An encoder board reads a magnet on the rear end of a motor's shaft. A part is needed that holds the board at the right distance and keeps dust away from the magnet.

Datum: the motor's rear face and the shaft's axis.
- The motor has a round boss, 26.7 mm across and 1.5 mm high, and two M2.5 threads 9 mm deep, 35 mm apart.
- The magnet's holder is 9 mm across and turns; its face is at 8.8 mm.
- The board's near side must lie 2.2 mm beyond the magnet. It is 1.6 mm thick and has two 2.7 mm holes, 35 mm apart.
- A socket on the board's near side begins 17.1 mm above the axis.
- The motor end gets to about 70 °C.
- The distance must not creep, since the signal depends on it.

Quantity: 6,000 a year.

The length is the size that matters: 8.8 + 2.2 = 11 mm, from the motor's face to the board. It has to hold at 70 °C under screw pressure, so I take PBT with 30% glass, injection moulded.

The shape is a closed ring, which keeps dust out all round. Its 27 mm bore slips over the motor's boss with 0.15 mm on each side and so centres itself. The bore narrows by 0.3 mm towards the board, as draft for the core. The outside, 30.4 mm, leaves a wall of 1.7 mm and stays nearly 2 mm below the socket.

Two ears, 6.2 mm wide, carry the screw holes 35 mm apart. The ears run the full length, so two long M2.5 screws clamp board, housing and motor together, and the plastic is loaded in compression only. The holes taper from 3.2 to 2.9 mm, again for draft. Where ears and ring meet, 1 mm fillets spread the stress.

The part in CadQuery (millimetres):

```python
"""Encoder housing. It centres on the motor's rear boss, sets the sensor's air gap and keeps dust out."""

import math

import cadquery as cq

RING_D = 30
RING_BORE = 27
RING_L = 11
EAR_X = 17.5
CLEARANCE = {2.5: 2.9, 3: 3.4, 4: 4.5}

ring_r = RING_D / 2 + 0.2
ear_r = 6.2 / 2
fillet_r = 1

# Ends of the fillets between the ring and the ears
fillet_x = math.sqrt((ring_r + fillet_r) ** 2 - (ear_r + fillet_r) ** 2)
ring_x = fillet_x * ring_r / (ring_r + fillet_r)
ring_y = (ear_r + fillet_r) * ring_r / (ring_r + fillet_r)

outline = (
    cq.Workplane("XY")
    .moveTo(EAR_X, -ear_r)
    .threePointArc((EAR_X + ear_r, 0), (EAR_X, ear_r))
    .lineTo(fillet_x, ear_r)
    .tangentArcPoint((ring_x, ring_y), relative=False)
    .threePointArc((0, ring_r), (-ring_x, ring_y))
    .tangentArcPoint((-fillet_x, ear_r), relative=False)
    .lineTo(-EAR_X, ear_r)
    .threePointArc((-EAR_X - ear_r, 0), (-EAR_X, -ear_r))
    .lineTo(-fillet_x, -ear_r)
    .tangentArcPoint((-ring_x, -ring_y), relative=False)
    .threePointArc((0, -ring_r), (ring_x, -ring_y))
    .tangentArcPoint((fillet_x, -ear_r), relative=False)
    .close()
)

bore = cq.Solid.makeCone(RING_BORE / 2, RING_BORE / 2 - 0.15, RING_L)
ear_hole = cq.Solid.makeCone(CLEARANCE[2.5] / 2 + 0.15, CLEARANCE[2.5] / 2, RING_L)
ear_holes = (
    cq.Workplane("XY")
    .rarray(2 * EAR_X, 1, 2, 1)
    .eachpoint(lambda loc: ear_hole.moved(loc))
)

housing = (
    outline.extrude(RING_L, taper=1)
    .cut(cq.Workplane(obj=bore))
    .cut(ear_holes)
)

result = housing
```
